Job: hold a padded cuff in front of the wearer's left shin, from the exoskeleton strut that runs outside the leg.

The strut offers a flat, upright plate face that looks toward the other leg. Two M5 bolts stand out of it, 30 mm apart, one above the other. Each gets a metal sleeve, 9 mm outside, with a 13 mm collar that seats 6 mm off the face. Datum: the face, midway between the bolts.

A 25 mm strap goes round the calf, and the cuff closes its loop in front. The loop's foremost point lies 41 mm ahead of the datum, 94 toward the other leg and 3 down, with a radius of 66 mm. Each strap end takes a 4 mm rivet. A 10 mm foam pad goes inside.

No pack weight passes here, but allow 50 N fore and aft at the shin. Ten a year, worn over trousers, in sweat.

A flange, a reach round the front of the leg and a curved shell come out as one piece if it is printed in PA12 from powder.

The reach is a hollow box, 24 mm square with 2.5 mm walls: a short arm forward, then a bar across the shin. At 50 N and about 80 mm the bar sees 4 N m over 1,400 mm³, or 3 MPa, so stiffness to the hand matters more than strength. Two 8 mm holes underneath let the loose powder out.

The shell is 3 mm thick and 36.5 high, and wraps 84 degrees at the strap's 66 mm radius, with a 20 mm straight at each end for the rivet. The bar sinks 1.5 mm into it.

The flange is 30 x 50 mm and 6 thick, to match the sleeves, so the bolts clamp metal and the nylon can't creep loose. Its holes are 9.3 mm. A 16 mm rib braces flange to arm, in the 17 mm between the collars.

The part in CadQuery (millimetres):

```python
"""Shank bracket left, mirrored from the right one. x points backward, y toward the other leg, z up.
The origin is on the knee's axis, in the middle of the strut; the brief's datum lies at (-9, 18, -195)."""

from math import cos, radians, sin
import cadquery as cq

TUBE = 30
HALF = TUBE / 2
CLAMP_LENGTH, BOLT_PITCH = 50, 30
FLANGE_SLEEVE = 9
PLATE = 3
LEG_DISC = 36
SHANK_REAR_X = LEG_DISC - HALF
SHANK_FRONT_X = SHANK_REAR_X - TUBE
SHANK_CLAMP = -195
WEBBING = 25
SHELL_T = 3
RIVET_HOLE, RIVET_END = 4.1, 10
BAR, BAR_WALL, FLANGE_T = 24, 2.5, 6
FLANGE_RIB = 16
SHANK_CUFF_AT = (-50, -112, -198)
SHANK_BAR_END = -158
SHELL_STRAIGHT, SHELL_R, SHELL_TURN = 20, 66, 84

x, y, z = SHANK_CUFF_AT
low, high = z - BAR / 2 + 6, z + BAR / 2 + 6
bar_x = (x + 1.5 - BAR, x + 1.5)
face = -HALF - PLATE
end = SHANK_FRONT_X - 8


def bars(inset):
    """The arm along x and the bar across the leg, with every face moved inward by 'inset'."""
    x0, x1, x2 = bar_x[0] + inset, bar_x[1] - inset, end - inset
    y0, y1, y2 = SHANK_BAR_END + inset, face - 1 - BAR + inset, face - 1 - inset
    return (
        cq.Workplane("XY", origin=(0, 0, low + inset))
        .polyline([(x0, y0), (x1, y0), (x1, y1), (x2, y1), (x2, y2), (x0, y2)])
        .close()
        .extrude(BAR - 2 * inset)
    )


def shell():
    """A cuff's hard shell, with a rivet hole in each end."""
    a = radians(SHELL_TURN / 2)
    inner = SHELL_R - SHELL_T

    def at(r, along):
        """A point on the straight end, 'along' past the arc of radius r."""
        return r * sin(a) + along * cos(a), SHELL_R - r * cos(a) + along * sin(a)

    def opposite(point):
        return -point[0], point[1]

    z0, z1 = -WEBBING / 2 - 3, high - z + 3
    body = (
        cq.Workplane(cq.Plane(origin=(x, y, z + z0), xDir=(0, -1, 0), normal=(0, 0, 1)))
        .moveTo(*opposite(at(SHELL_R, SHELL_STRAIGHT)))
        .lineTo(*opposite(at(SHELL_R, 0)))
        .threePointArc((0, 0), at(SHELL_R, 0))
        .lineTo(*at(SHELL_R, SHELL_STRAIGHT))
        .lineTo(*at(inner, SHELL_STRAIGHT))
        .lineTo(*at(inner, 0))
        .threePointArc((0, SHELL_T), opposite(at(inner, 0)))
        .lineTo(*opposite(at(inner, SHELL_STRAIGHT)))
        .close()
        .extrude(z1 - z0)
    )
    # the four corners, across the shell's thickness
    body = body.edges().filter(lambda e: e.Length() < SHELL_T + 0.1).fillet(8)

    across, depth = at(SHELL_R, SHELL_STRAIGHT - RIVET_END)
    for s in (-1, 1):
        plane = cq.Plane(
            origin=(x + depth, y - s * across, z),
            xDir=(0, 0, 1),
            normal=(cos(a), s * sin(a), 0),
        )
        body = body.cut(cq.Workplane(plane).circle((RIVET_HOLE + 0.1) / 2).extrude(SHELL_T))
    return body


# a flange on the strut, a hollow arm along x, a hollow bar across the leg, and the shell
flange = cq.Workplane(
    "XY", origin=(SHANK_FRONT_X, face - FLANGE_T / 2, SHANK_CLAMP)
).box(TUBE, FLANGE_T, CLAMP_LENGTH)

powder_holes = (
    cq.Workplane("XY", origin=(0, 0, low))
    .pushPoints([
        ((bar_x[0] + bar_x[1]) / 2, SHANK_BAR_END + BAR_WALL + 9),
        ((bar_x[0] + end) / 2, face - 1 - BAR / 2),
    ])
    .circle(8 / 2)
    .extrude(BAR_WALL)
)  # the powder leaves here

bolt_holes = (
    cq.Workplane("XZ", origin=(SHANK_FRONT_X, face, SHANK_CLAMP))
    .pushPoints([(0, BOLT_PITCH / 2), (0, -BOLT_PITCH / 2)])
    .circle((FLANGE_SLEEVE + 0.3) / 2)
    .extrude(FLANGE_T)
)

rib = (
    cq.Workplane("XY", origin=(0, 0, SHANK_CLAMP))
    .polyline([
        (end - 2, face - FLANGE_T),
        (end - 2, face - BAR + 0.5),
        (end, face - BAR + 0.5),
        (SHANK_FRONT_X + HALF, face - FLANGE_T),
    ])
    .close()
    .extrude(FLANGE_RIB / 2, both=True)
)

shank_bracket_right = (
    bars(0)
    .edges()
    .fillet(1.2)
    .union(flange)
    .union(shell())
    .cut(bars(BAR_WALL))
    .cut(powder_holes)
    .cut(bolt_holes)
    .union(rib)
)

result = shank_bracket_right.mirror("XZ")
```
